- Job: stops a battery pack from rattling in a floor-cleaning robot, and carries it on the lid below.
- Datum: centre of the pack's lower face. The pack is 70 mm long and 37 mm wide. Its long edges are rounded with 9 mm, which leaves a flat 19 mm wide.
- The lid's flat inner face lies 1.4 mm from the pack and extends past it on all sides.
- The pack weighs 200 g, so 2 N rests here all the time, and more over bumps.
- The pack warms up as it charges.
- The piece must come away with the lid when the battery is changed.
- 100,000 a year.

The gap is 1.4 mm and has to stay filled whatever the scatter of pack and lid, so the pad must be soft. Foam 2 mm thick is squeezed by 0.6 mm, or 30 %, and keeps pressing.

It is 60 x 25 mm, which is 5 mm short of the pack at each end. It is wider than the pack's 19 mm flat, but the round edge falls away by only 0.5 mm at the pad's border. The whole pad therefore still touches. The pack's 2 N spread over 1,500 mm² is 1.3 kPa.

A plain sheet needs no mould, so it is die-cut. The corners have a 2 mm radius, so they don't peel easily. There are no holes: adhesive on one face holds it to the lid.

CAD program (build123d, mm):

```python
"""Battery pad, drawn unsqueezed. z = 0 lies on the pack's lower face, and z runs down toward the lid."""

from build123d import *

PACK = (70, 37, 37)


def rect(x0, x1, y0, y1, r=0):
    with BuildSketch() as sketch:
        with Locations(((x0 + x1) / 2, (y0 + y1) / 2)):
            RectangleRounded(abs(x1 - x0), abs(y1 - y0), r) if r else Rectangle(abs(x1 - x0), abs(y1 - y0))
    return sketch.sketch


def centred(size, at=(0, 0), r=0, grow=0):
    return rect(at[0] - size[0] / 2 - grow, at[0] + size[0] / 2 + grow, at[1] - size[1] / 2 - grow, at[1] + size[1] / 2 + grow, r)


sketch = centred((PACK[0] - 10, PACK[1] - 12), r=2)
thickness = 2

with BuildPart() as piece:
    extrude(sketch, amount=thickness, dir=(0, 0, 1))

result = piece.part
```
